The arm of our milking machine wipes its camera window on a sponge, and this bracket holds the sponge. It hangs from the stall's side rail, a folded channel with a flat underside 60 wide. Zero is the rail's outer face and its underside. There are two M5 threads in that underside, 40 in from the face and 22 apart along the rail.

The sponge is 100 across and 95 long, lies level and points straight out. Its back should be 60 out from the face and its axis 93.5 below the underside. In its back is a slot 40 wide, 2.6 high and 75 deep, by which it must hold without tools. Wiping pushes it with about 20 N. It's rinsed with water after use. 1,000 a year.

The sponge's slot suggests the form: a flat strip that it slides onto. So the bracket is one strip of 304, 40 wide and 3 thick, laser cut and bent twice. The 3 mm strip in a 2.6 mm slot grips the foam by itself.

The top leg lies under the rail from 15 to 58 in from the face, with two 5.5 holes at 40. The strip then drops, and turns outward at a depth of 95 to its underside, which puts its middle at 93.5. The lower leg ends 130 out, so 70 mm of it sits in the 75 mm slot.

With 20 N at the sponge's middle, about 124 mm from the drop, the bend sees 2.5 N m. A 40 x 3 section has 60 mm³, so that is about 41 MPa. A downward push loads the top leg more at its screws, 147.5 mm from the sponge's middle: 2.95 N m, on a section that the two holes cut to 29 x 3, or 43.5 mm³. That is about 68 MPa. 304 yields at about 210 MPa, so the strip won't take a set.

CAD program (build123d, mm):

```python
"""Sponge arm."""

from build123d import *

CLEAR = {3: 3.4, 4: 4.5, 5: 5.5, 6: 6.6, 8: 9, 10: 11, 12: 13.5}  # ISO 273, medium
BOX = 80
NEAR_X = 585
STALL_FACE = NEAR_X - BOX / 2
RAIL_Z = 845
SPONGE_Y = 3190
SPONGE_DROP = 95
SPONGE_REACH = 130
UP = (0, 0, 1)
DOWN = (0, 0, -1)
EAST = (1, 0, 0)
HOME = Location()
HANG = (Align.CENTER, Align.CENTER, Align.MAX)


def across(y):
    """A sketch plane across the stall: x, z. Its normal is -y."""
    return Plane.XZ.offset(-y)


def spots(normal, points, frame=HOME):
    """Places whose z looks along normal: a screw's head stands on that side."""
    return [frame * Plane(p, x_dir=EAST if normal in (UP, DOWN) else Vector(UP).cross(Vector(normal)), z_dir=normal).location for p in points]


def outline(plane, corners):
    """A sketch through corners (u, v) or (u, v, radius)."""
    with BuildSketch(plane) as sketch:
        flat = [c[:2] for c in corners]
        clockwise = sum(a[0] * b[1] - b[0] * a[1] for a, b in zip(flat, flat[1:] + flat[:1])) < 0
        Polygon(*(flat[::-1] if clockwise else flat), align=None)
        for c in corners:
            if len(c) > 2 and c[2]:
                fillet(sketch.vertices().sort_by_distance((c[0], c[1], 0))[0], c[2])
    return sketch.sketch


def plate(plane, corners, thickness, mode=Mode.ADD):
    extrude(outline(plane, corners), thickness, dir=plane.z_dir, mode=mode)


def holes(places, d, depth=14, frame=HOME):
    """Holes that go down from places; frame is where the piece stands among them."""
    with Locations(*[frame.inverse() * at * Pos(0, 0, 0.01) for at in places]):
        Cylinder(d / 2, depth + 0.01, align=HANG, mode=Mode.SUBTRACT)


def folded(plane, path, t, width, radius=None):
    """A strip with parallel bends: path is its right-hand face in section, extruded along the plane's normal."""
    path, radius = [Vector(p) for p in path], radius or t
    runs = [(b - a).normalized() for a, b in zip(path, path[1:])]
    normals = [Vector(-u.Y, u.X) for u in runs]
    right, left = [(path[0].X, path[0].Y)], [tuple(path[0] + normals[0] * t)[:2]]
    for p, u, v, m, n in zip(path[1:], runs, runs[1:], normals, normals[1:]):
        turns_left = u.cross(v).Z > 0
        right.append((p.X, p.Y, radius + t * turns_left))
        left.append((*tuple(p + (m + n) * (t / (1 + m.dot(n))))[:2], radius + t * (not turns_left)))
    plate(plane, right + [(path[-1].X, path[-1].Y), tuple(path[-1] + normals[-1] * t)[:2]] + left[::-1], width)


SPONGE_ARM = Pos(STALL_FACE, SPONGE_Y, RAIL_Z)
SPONGE_SCREWS = spots(DOWN, [(40, v, -3) for v in (-11, 11)], SPONGE_ARM)

with BuildPart() as p:
    folded(across(20), [(58, 0), (15, 0), (15, 3 - SPONGE_DROP), (-SPONGE_REACH, 3 - SPONGE_DROP)], 3, 40)
    holes(SPONGE_SCREWS, CLEAR[5], frame=SPONGE_ARM)

result = p.part
```
